Inside a prosthetic forearm, one piece links the cup on the wearer's limb to the wrist and carries the battery. Datum: its wrist-end face, on the forearm's axis.

- Wrist: a 20.4 mm hole through 10 mm of wall, and four M3 screws on a 20 mm square.
- Cup: a flat floor 103 mm away, with one central M4 screw.
- Battery: 30 x 21 x 70 mm, its middle 48.5 mm from the datum and 4.6 mm toward the palm side, leaning 5° with the shell. A 4 mm foam pad on each broad face is pressed to 3 mm. Its leads leave at the cup end, and it comes out at the back.
- Lid: a hook 20 mm wide and 3 mm long at the wrist end, and an M3 screw 39.5 mm from the battery's middle at the other; it slides 4 mm to unhook.
- Four leads run along the sides, and their 10 x 6 mm plug passes out through the wrist hole.
- Shell inside: 50 x 42 mm at the wrist, widening; at the back a ledge leaves only 14.3 mm from the axis over the first 12.5 mm. Fins on the cup pass side loads to the shell.
- 100 N along the axis; 60 °C. Fifty a year.

Wrist and cup lie on the axis, but the battery fills it. The load has to go round, so the piece is a channel: a 2 mm floor and two 2 mm side walls, 35 mm wide, open at the back for the battery.

Because the channel lies beside the axis, 100 N also bends it. The lever is about 18 mm at the cup end of the bay: 100 / 124 + 1,830 x 11.6 / 3,140 = 8 MPa. PETG bears about 35 MPa along its layers when cool and about half of that at 60 °C, still twice the stress, so it is printed lying on its front, with layers running from wrist to cup.

The bay is 31 x 71 mm, and 27 mm deep under the lid for the battery and two pressed pads. The head has a pocket for the lid's hook; a post at the foot takes its screw, with room behind it for the slide.

A 20 mm neck centres the wrist. The plug enters through an 11.5 x 7 mm window and leaves by a 15 mm bore. An eye on each side takes a cable tie. All screws go into heat-set inserts.

The model, in CadQuery:

```python
"""Battery cradle. A channel that joins the cup to the wrist. Its origin is the battery's middle; z runs along the battery toward the wrist, and y toward the open back.
BAY, and the places that arm converts, count from a point on the forearm's axis, 37 beyond the wrist-end face."""

import cadquery as cq

PLAY = 0.2  # a side, between printed pieces
LEAD_IN = 0.5
M3_INSERT = 4
INSERT_L = 6
M4_INSERT = 5
M4_INSERT_L = 8
BAND_L = 31
BAND_FLOOR = 4
FLANGE_T = 6
BAND_SCREWS = [(x, y) for x in (-10, 10) for y in (-10, 10)]
CABLE_BORE = 15
BATTERY_W, BATTERY_T, BATTERY_L = 30, 21, 70
BAY_Y, BAY_Z = -4.6, -85.5
BAY = cq.Location((0, BAY_Y, BAY_Z), (1, 0, 0), -5)
CRADLE_TOP, CRADLE_END, CRADLE_BACK, CRADLE_WALL, CRADLE_FOOT, NECK_D = -BAND_L - FLANGE_T, -140, 14, 2, 10, 20
BAY_PLAY = 0.5
CRADLE_HALF = BATTERY_W / 2 + BAY_PLAY + CRADLE_WALL
BATTERY_PAD_T = 4
PAD_SQUEEZE = 1
BAY_TOP = BATTERY_T / 2 + BATTERY_PAD_T - PAD_SQUEEZE
BAY_FLOOR, BAY_SIDE, BAY_END = -BAY_TOP, 1, BATTERY_L / 2 + BAY_PLAY
LID_T, HOOK_W, HOOK_L, HOOK_DROP, POST_W, LID_SLIDE = 2.4, 20, 3, 1, 8, 4  # the lid hooks under the cradle's head and is screwed to a post at its foot
LID_SCREW = cq.Location((0, BAY_TOP, -BAY_END - POST_W / 2), (1, 0, 0), -90)
BAY_FRONT = BAY_FLOOR - CRADLE_WALL
PASS_Z, PASS_W, PASS_H = -43.5, 11.5, 7  # the way of the harness and its plugs through the cradle's head
TIE_W, TIE_T, TIE_LOOP, EYE_T = 2.5, 1, (3.2, 5), 1.5
TIE_X = CRADLE_HALF + TIE_T + 0.3
TIES = {side: cq.Location((side * TIE_X, -6.5, -20), (0, 0, 1), 90 - 90 * side) for side in (-1, 1)}


def block(xs, ys, zs, at=cq.Location()):
    middle = (sum(xs) / 2, sum(ys) / 2, sum(zs) / 2)
    return (
        cq.Workplane(cq.Plane(at))
        .transformed(offset=middle)
        .box(abs(xs[1] - xs[0]), abs(ys[1] - ys[0]), abs(zs[1] - zs[0]))
    )


def insert_hole(place, d=M3_INSERT, length=INSERT_L):
    """The hole of a heat-set insert, 1.5 deeper than it is."""
    return cq.Workplane(cq.Plane(place)).workplane(offset=1).circle(d / 2).extrude(-(length + 2.5))


def hook_outline(play=0):
    low, high, reach = BAY_TOP - HOOK_DROP - play, BAY_TOP + LID_T, HOOK_L + play
    return (
        cq.Workplane("YZ")
        .polyline([(low, BAY_END), (high, BAY_END), (high - reach, BAY_END + reach), (low, BAY_END + reach)])
        .close()
    )


arm, inner, end = BAY.inverse, BATTERY_W / 2 + BAY_PLAY, BAY_END
neck = (
    cq.Workplane(cq.Plane(arm))
    .workplane(offset=CRADLE_TOP)
    .circle(NECK_D / 2)
    .extrude(FLANGE_T + BAND_FLOOR)
    .faces(">Z")
    .edges()
    .chamfer(LEAD_IN)
)
cradle = (
    block((-CRADLE_HALF, CRADLE_HALF), (-40, CRADLE_BACK), (CRADLE_END, CRADLE_TOP), arm)
    .cut(block((-30, 30), (-80, BAY_FRONT), (-100, 100)))
    .edges()
    .filter(lambda e: e.Length() > 100)
    .chamfer(CRADLE_WALL)
    .union(neck)
    .cut(block((-inner, inner), (BAY_FLOOR, 40), (-end, end)))
    .cut(block((-30, 30), (BAY_SIDE, 40), (-end, end)))
    .cut(block((-30, 30), (BAY_Y, 40), (CRADLE_END + CRADLE_FOOT, BAY_Z), arm))  # room for the battery's lead, which lifts it out
)

# The lid's post, the room that the lid slides in from, and the pocket of its hook
cradle = (
    cradle.union(block((-POST_W / 2, POST_W / 2), (BAY_FLOOR, BAY_TOP), (-end - POST_W - LID_SLIDE, -end)))
    .cut(block((-30, 30), (BAY_TOP, 40), (-end - POST_W - LID_SLIDE - LEAD_IN, 0)))
    .cut(hook_outline(PLAY).extrude(HOOK_W / 2 + PLAY, both=True))
    .cut(insert_hole(LID_SCREW))
)

# The leads are tied to an eye on each side, and go in through the head
for tie in TIES.values():
    cradle = cradle.union(
        block((CRADLE_HALF - TIE_X - 1, EYE_T), (-TIE_LOOP[1] / 2, TIE_LOOP[1] / 2), (-TIE_W / 2 - 2.5, TIE_W / 2 + 2.5), tie)
    ).cut(
        block((CRADLE_HALF - TIE_X, 0), (-TIE_LOOP[1], TIE_LOOP[1]), (-TIE_W / 2 - PLAY, TIE_W / 2 + PLAY), tie)
    )
cradle = cradle.cut(
    block((-30, 30), (-PASS_W / 2, PASS_W / 2), (PASS_Z - PASS_H / 2, PASS_Z + PASS_H / 2), arm)
).cut(
    cq.Workplane(cq.Plane(arm)).workplane(offset=PASS_Z).circle(CABLE_BORE / 2).extrude(30)
)
for x, y in BAND_SCREWS:
    cradle = cradle.cut(insert_hole(arm * cq.Location((x, y, CRADLE_TOP))))
cradle = cradle.cut(insert_hole(arm * cq.Location((0, 0, CRADLE_END), (1, 0, 0), 180), M4_INSERT, M4_INSERT_L))

result = cradle
```
